The base closes the rear of a mains timer and forms its 11-pin plug. Heights run forward from its rear face.

- Socket: post 8 mm in diameter, at most 15 long, with a key 2.2 wide reaching 5.2 from the axis, centred between the first and last pins.
- Pins: 11, evenly spaced on 19.05 mm; 2.36 bodies, 1.9 shanks from 1.2 to 2.6, headed over at 2.6 and soldered later.
- Case, slid on from behind: 39 mm square rear opening in a lip from 0.7 to 1.7; 41.2 square inside at 7.1. Windows left and right at ±6.7, 10 wide, from 3.9 to 7.3.
- Pin board: 36 x 31.4, underside at 4.6. Its corners are notched, 2 across and 1.9 up, to clear the base's arms.
- Two upright boards: 37 wide, 1.6 thick, inner faces 15.7 above and below the axis, ends at 9.2. They are laid in from outside.

Plugging and unplugging load it with 80 N either way. Expect about 80 °C inside, and 200,000 pieces a year.

Soldering next to the plastic, mains voltage and 80 °C call for flame-retardant PBT with 30% glass, injection moulded.

The floor is 1.8 mm thick, raised to 2.6 mm in a ring under the pins, so that 1.4 mm of plastic is clamped between each pin's shoulder and its head. The post is 13.6 mm long and hollow, with walls of about 1.5 mm, to avoid a thick section.

A 40.9 mm rim sits on the case's lip and takes the pull. Four barbs, 9.4 mm wide, take the push. They catch by about 0.46 mm: 80 / (4 x 9.4 x 0.46) = 4.6 MPa. They have ramps to the rear, where the case comes on. Their flat faces lie in one plane, which is the mould's parting line, so no slides are needed.

Four round rests carry the pin board. At the corners, arms give each upright board a seat, a stop behind its inner face and one at each edge. Their outer side is open, so the boards can be laid in.

The model, in CadQuery:

```python
"""Base.

Seen from the front: x right, y up, z forward. z = 0 lies 53 mm in front of the rear face, so the brief's heights are z + 53.
"""

import cadquery as cq

DRAFT = 0.5
PLAY = 0.2  # on each side, in the case's opening and at the edges of the upright boards
LATCH_PLAY = 0.2  # behind a barb
BODY_L = 52.3
MOUTH, LIP_T = 39, 1  # rear lip round the base
WINDOW_Z = -45.7  # front edge of the rear windows
LATCH_X, LATCH_W, LATCH_L, LATCH_Z = 6.7, 10, 3.4, WINDOW_Z - LATCH_PLAY
BARB = 0.6
PINS = 11
PIN_CIRCLE = 19.05
PIN_D = 2.36
SPIGOT_D, BASE_Z, PLUG_Z = 8, -53, -66.6
KEY_W, KEY_H, KEY_L = 2.2, 1.2, 12
BASE, BASE_T, BASE_WALL, BASE_TOP = 40.9, 1.8, 1.5, -44
SPIGOT_BORE, SEAT_Z, SEAT_W, PIN_SINK = 5, -50.4, 4.4, 1.2
SHANK_D = 1.9
ARM_X, ARM_WALL, ARM_SEAT, ARM_TOP = 16.4, 1.4, -43.8, -38
REST_X, REST_Y, REST_D = 15, 8, 2.4
BOARD_T = 1.6
PIN_BOARD_Z = -48.4
SIDE_W, SIDE_Y = 37, 15.7  # lengthwise boards: width, and inner face from the axis


def level(z):
    return cq.Workplane("XY", origin=(0, 0, z))


def rounded(width, height, radius):
    return cq.Sketch().rect(width, height).vertices().fillet(radius)


floor, shoulder, step = BASE_Z + BASE_T, LIP_T - BODY_L, MOUTH - 2 * PLAY
inside = BASE - 2 * BASE_WALL

outline = rounded(BASE, BASE, 1.5)
base = level(LATCH_Z).placeSketch(outline).extrude(shoulder - LATCH_Z, taper=DRAFT)
base = base.union(level(LATCH_Z).placeSketch(outline).extrude(BASE_TOP - LATCH_Z, taper=DRAFT))
base = base.union(level(BASE_Z).placeSketch(rounded(step, step, 2)).extrude(shoulder - BASE_Z))
base = base.cut(
    level(BASE_TOP).placeSketch(rounded(inside, inside, 1.5)).extrude(floor - BASE_TOP, taper=DRAFT)
)
base = base.edges(
    cq.selectors.BoxSelector((-BASE, -BASE, floor - 0.01), (BASE, BASE, floor + 0.01))
).chamfer(1.2)

# barbs
barb = (
    cq.Workplane("XZ", origin=(BASE / 2, 0, LATCH_Z))
    .polyline([(-0.1, 0), (-0.1, 0.4 - LATCH_L), (BARB, -0.8), (BARB, 0)])
    .close()
    .extrude(LATCH_W / 2 - 0.3, both=True)
)
for side in (1, -1):
    for angle in (0, 180):
        base = base.union(
            barb.translate((0, side * LATCH_X, 0)).rotate((0, 0, 0), (0, 0, 1), angle)
        )

# Arms with a seat for the end of each lengthwise board, and rests for the pin board
arm_w = BASE / 2 - 0.1 - ARM_X
base = base.union(
    level(floor)
    .rarray(2 * ARM_X + arm_w, 2 * SIDE_Y + BOARD_T + 0.6, 2, 2)
    .rect(arm_w, BOARD_T + 2 * ARM_WALL + 0.8)
    .extrude(ARM_TOP - floor, taper=DRAFT)
)
seat_y = (BASE / 2 + SIDE_Y) / 2
base = base.cut(
    level(ARM_SEAT)
    .pushPoints([(0, seat_y), (0, -seat_y)])
    .rect(SIDE_W + 2 * PLAY, BASE / 2 - SIDE_Y)
    .extrude(ARM_TOP - ARM_SEAT + 1, taper=-DRAFT)
)
base = base.union(
    level(floor)
    .rarray(2 * REST_X, 2 * REST_Y, 2, 2)
    .circle(REST_D / 2)
    .extrude(PIN_BOARD_Z - floor, taper=2)
)

# Hollow post, keyed between pins 1 and 11
post = (
    level(BASE_Z)
    .circle(SPIGOT_D / 2)
    .extrude(PLUG_Z - BASE_Z, taper=DRAFT)
    .faces("<Z")
    .edges()
    .fillet(0.7)
)
key = (
    level(BASE_Z)
    .pushPoints([(0, -SPIGOT_D / 2)])
    .placeSketch(rounded(KEY_W, 2 * KEY_H, 0.7))
    .extrude(-KEY_L, taper=DRAFT)
)
base = base.union(post).union(key)
base = base.cut(
    level(floor).circle(SPIGOT_BORE / 2).extrude(PLUG_Z + BASE_WALL - floor, taper=DRAFT)
)

# Pin seats
base = base.union(
    level(floor)
    .circle((PIN_CIRCLE + SEAT_W) / 2)
    .circle((PIN_CIRCLE - SEAT_W) / 2)
    .extrude(SEAT_Z - floor)
)
for diameter, depth in ((PIN_D, PIN_SINK), (SHANK_D, SEAT_Z - BASE_Z)):
    base = base.cut(
        level(BASE_Z)
        .polarArray(PIN_CIRCLE / 2, 180 / PINS - 90, 360, PINS)
        .circle(diameter / 2)
        .extrude(depth)
    )

result = base
```
